A vapour valve in a diesel tank's cap needs its soft face. The seat is a raised metal ring, 13 inside and 14 outside. A flat metal head, 15.6 across, presses the seal onto it with 7.3 N. The head's stem is 4 across and passes through the seal.

The valve opens at about 0.5 bar, lifts 2 mm and must reseat without leaking. The seal has to stay against the head when it lifts, without glue. With the valve shut, the head's face should stand about 1.35 from the seat.

It meets diesel vapour all the time and some road spray at the edge, from −40 to 70 °C. We need 30,000 a year.

Nitrile in a low-temperature grade suits diesel vapour and −40 °C. The part is a flat washer, cut from sheet on a steel-rule die.

The seat is narrow: 7.3 N on 21 mm² gives 0.34 MPa. A soft rubber of 40 Shore yields by about a tenth under that, so sheet 1.5 mm thick settles at the 1.35 mm asked for.

The bore is 3.7 mm, stretched over the 4 mm stem, so the seal stays with the head when it lifts. The outside is 15.4 mm, which laps the seat by 0.7 mm all round and stays just under the head's edge.

The model, in FreeCAD:

```python
"""Relief seal."""

import FreeCAD as App
import Part
from FreeCAD import Vector

RELIEF_SEAL_D, RELIEF_SEAL_BORE, RELIEF_SEAL_T = 15.4, 3.7, 1.5  # stretched on the stem

disc = Part.makeCylinder(RELIEF_SEAL_D / 2, RELIEF_SEAL_T)
bore = Part.makeCylinder(RELIEF_SEAL_BORE / 2, RELIEF_SEAL_T + 2, Vector(0, 0, -1))

result = disc.cut(bore)
Part.show(result)
```
